- Second bar of a gripper's parallel linkage: it keeps a jaw square while the finger beside it swings.
- Two 4 mm pins, 112 mm apart. The lower one is fixed in a yoke with a slot 20.4 wide. The upper one joins the bar to the jaw's tongue, 10 thick, which turns on it.
- The finger has its own pins 112 mm apart and is 9 mm thick. Between its centre line and this bar's there are 9.4 mm with the jaws shut, and 14 with them open.
- The jaw is pressed outward with up to 300 N, 22.5 mm beyond the finger's upper pin.
- It swings through 31°, in dirt and rain.
- Yearly need: 80.

The jaw tries to tilt about the finger's pin, and this bar holds it. With the jaws shut that takes 300 x 22.5 / 9.4 = 720 N of compression.

Room is scarce on the finger's side: 9.4 less the finger's 4.5 leaves 4.9 mm. The eyes have a radius of 4, which clears by 0.9, and the bar between them is 5 mm thick. It is 20 mm wide, to fill the yoke's slot and hold the jaw against twisting.

A pocket 1.5 mm deep lightens the outer side. Counting only the remaining 3.5 mm, the bar buckles at about 4 kN.

The upper end is a fork with a 10.4 mm gap for the tongue. Its hole is 4.00 and grips the pin; the lower hole is 4.05 and turns.

Thin eyes round a 4 mm pin want a strong alloy, so it is milled from 7075-T6.

The part in build123d (millimetres):

```python
"""Guide link."""

import math
from build123d import *

FINGER_L = 112


def on(face, level, points=((0, 0),)):
    """Places on a face, z pointing out of it. The points give the other two coordinates in the order x, y, z."""
    k, sign = "XYZ".index(face[1]), 1 if face[0] == "+" else -1
    return [Location(Plane((*p[:k], level, *p[k:]), x_dir=[i == (k + 1) % 3 for i in range(3)], z_dir=[sign * (i == k) for i in range(3)])) for p in points]


def outline(points, plane=Plane.XY, r=0, only=None):
    """A polygon with all its corners rounded, or only those named."""
    with BuildSketch(plane) as s:
        with BuildLine():
            Polyline(*points, close=True)
        make_face()
        if r:
            fillet([s.vertices().sort_by_distance(at)[0] for at in only] if only else s.vertices(), r)
    return s.sketch


def oblong(w, h, r, plane=Plane.XY, at=((0, 0),)):
    with BuildSketch(plane) as s:
        with Locations(*at):
            if 2 * r >= min(w, h):
                SlotOverall(max(w, h), min(w, h), rotation=0 if w > h else 90)
            elif r:
                RectangleRounded(w, h, r)
            else:
                Rectangle(w, h)
    return s.sketch


def level(axis, value):
    """The plane square to an axis; its sketch coordinates are the other two, in the order x, y, z."""
    return {"X": Plane.YZ.offset(value), "Y": Plane.XZ.offset(-value), "Z": Plane.XY.offset(value)}[axis]


def pad(sketch, axis, length, mode=Mode.ADD):
    extrude(sketch, abs(length), dir=[math.copysign(axis == a, length) for a in "XYZ"], mode=mode)


def pocket(sketch, axis, length):
    pad(sketch, axis, length, Mode.SUBTRACT)


def spun(points):
    """A solid of revolution about z through (radius, z) points."""
    with BuildPart() as p:
        revolve(outline(points, Plane.XZ), Axis.Z)
    return p.part


def cut(places, tool):
    with Locations(*places):
        add(tool, mode=Mode.SUBTRACT)


def drilled(places, d, depth):
    cut(places, spun([(0, 0), (d / 2, 0), (d / 2, -depth), (0, -depth)]))


with BuildPart() as p:
    with BuildSketch(Plane.YZ) as side:
        Rectangle(5, FINGER_L, align=(Align.CENTER, Align.MIN))
        with Locations((0, 0), (0, FINGER_L)):
            Circle(4)
        fillet([v for v in side.vertices() if abs(abs(v.X) - 2.5) < 0.01], 4)
    extrude(amount=10, both=True)
    pocket(oblong(10.4, 26, 2.2, level("Y", -5), [(0, FINGER_L)]), "Y", 10)
    pocket(oblong(13, FINGER_L - 26, 3.5, level("Y", 2.5), [(0, FINGER_L / 2 - 3)]), "Y", -1.5)
    drilled(on("+X", 10, [(0, FINGER_L)]), 4, 20)
    drilled(on("+X", 10), 4.05, 20)

result = p.part
```
